A cargo rack on a ground drone has a rail along its left and right sides, and every rail stands on two of these posts. With the underside of the rack's 2 mm floor as zero, the rail's underside is at 153 mm, its middle at 160.5 mm, and a kerb welded to the post rises to 30 mm, with a 2 mm radius inside its bend. If the 75 kg load slides against one rail with its full weight, each post has to take about 370 N sideways at the rail; the rack lives outdoors, and 800 posts are needed a year.

A sawn length of 15 mm square tube with 1.5 mm walls is enough, and its flat sides lie against the kerb and under the rail without any shaping. The post bends most just above the kerb: 370 × 130.5 / 310 = 156 MPa, against a yield of 235 MPa for mild steel. That treats it as standing alone; the rest of the welded railing helps.

It is 149 mm long, with both ends cut square. It starts at 4 mm and not on the floor at 2 mm, because the kerb's inside bend would hold a square end off. The weld to the kerb carries the load there; the thin kerb is weaker than the post, so the whole railing needs a load test. At the top it meets the rail's underside, which also closes the tube. No holes or mitres are needed, so a stop on the saw is the only set-up.

The model, in CadQuery:

```python
"""Front corner post, lying along x; its foot is at x = 0, which is 4 mm above the underside of the rack's floor."""

import cadquery as cq

FLOOR_T = 2
RAIL = 15
RAIL_WALL = 1.5
RAIL_R = 2
RAIL_H = 168


def tube(stock, length):
    """A length of square tube (size, wall, corner radius) along x."""
    size, wall, corner = stock
    bore = size - 2 * wall
    outer = cq.Workplane("YZ").rect(size, size).extrude(length).edges("|X").fillet(corner)
    inner = cq.Workplane("YZ").rect(bore, bore).extrude(length).edges("|X").fillet(max(corner - wall, 0.5))
    return outer.cut(inner)


RAIL_STOCK = (RAIL, RAIL_WALL, RAIL_R)
UPRIGHT_Z = 2 * FLOOR_T

result = tube(RAIL_STOCK, RAIL_H - RAIL - UPRIGHT_Z)
```
